- Cover for the motor and wiring behind a cutting machine's carriage, which travels at 1,200 mm/s. Every gram is accelerated with it.
- Datum: top edge of the carriage plate, back face, middle of its width; y to the rear, z up.
- Plate: 268 mm wide, 12 mm thick, with M4 threads in both side edges at z -25 and -165, mid-thickness.
- Motor: 60 mm square, reaches y = 110 and up to z = -7.
- Drive plate below: top at z = -194, reaches y = 116.
- A cable arm, 25 wide and 12 high, leaves to the rear at x -125.5 to -100.5, top at z = -42. Cables leave beside it, up to x = -50.
- The cover goes on last, from above, with arm and cables in place.
- Fibre dust; the motor gives off heat.
- 200 a year.

Weight decides the material. The hood has about 0.13 m² of sheet: at 1.5 mm that is 0.5 kg in 5052 aluminium and 1.5 kg in steel. It is laser-cut and folded as a pan with a top, two sides and a back. The carriage plate closes the front.

The sides are 268 mm apart inside, so they lap the plate's edges, and four M4 screws hold them. The hood is 146 mm deep, which leaves 22.5 mm behind the motor. It is 192 mm high and ends 5 mm above the drive plate, a gap through which warm air can move.

The back has a notch about 123 mm wide that runs out at the lower edge. The hood therefore drops over the cable arm and the cables without unplugging anything. The notch's top lies 15 mm above the arm. The folds have relief at the rear corners, so the sheet doesn't tear.

CAD program (CadQuery, mm):

```python
"""Carriage hood."""

import cadquery as cq

SHEET = 1.5
BEAM_Z = 857
CARRIAGE_SPAN, CARRIAGE_ZS, CARRIAGE_T = (-150, 118), (846, 1172), 12


def block(xs, ys, zs):
    size = (xs[1] - xs[0], ys[1] - ys[0], zs[1] - zs[0])
    return cq.Workplane("XY", origin=(xs[0], ys[0], zs[0])).box(*size, centered=False)


def about(size):
    return -size / 2, size / 2


def pan(w, l, t, sides, back):
    """A folded pan on z = 0: flanges of height sides at both x, and back at the rear y edge; bend radius t."""
    relief = 2 * t + 0.5
    ys = (-l / 2, l / 2 - relief)
    channel = (
        block(about(w), ys, (0, sides)).edges("|Y and <Z").fillet(2 * t)
        .cut(block(about(w - 2 * t), ys, (t, sides)).edges("|Y and <Z").fillet(t))
    )

    xs, y0 = about(w - 2 * relief), l / 2 - 4 * t
    flange = (
        block(xs, (y0, l / 2), (0, back)).edges("|X and >Y and <Z").fillet(2 * t)
        .cut(block(xs, (y0, l / 2 - t), (t, back)).edges("|X and >Y and <Z").fillet(t))
        .union(block(about(w - 2 * t - 0.6), (l / 2 - t, l / 2), (relief, back)))
    )
    return channel.union(flange)


PLATE_ZS = tuple(z - BEAM_Z for z in CARRIAGE_ZS)
HOOD_SCREWS = (150, 290)
CARRIAGE_HOOD = (CARRIAGE_SPAN[1] - CARRIAGE_SPAN[0] + 2 * SHEET, 146, 192)
CARRIAGE_HOOD_TOP = PLATE_ZS[1] + 3


def make_carriage_hood():
    """A pan, drawn upside down on its top; the rear flange has a notch for the cable arm and the cables.
    The origin is in the middle of the top's outer face, 61 behind and 3 above the brief's datum; x and z run the opposite way to the brief's."""
    w, depth, high = CARRIAGE_HOOD
    notch = (
        block((w / 2 - 125, w / 2), (depth / 2 - SHEET, depth / 2), (30, high + 10))
        .edges("|Y and <X and <Z").fillet(0.1)
    )
    screws = (
        cq.Workplane("YZ")
        .pushPoints([(CARRIAGE_T / 2 - depth / 2, CARRIAGE_HOOD_TOP - z) for z in HOOD_SCREWS])
        .circle(4.8 / 2)
        .extrude(w / 2, both=True)
    )
    return pan(w, depth, SHEET, high, back=high).cut(notch).cut(screws)


result = make_carriage_hood()
```
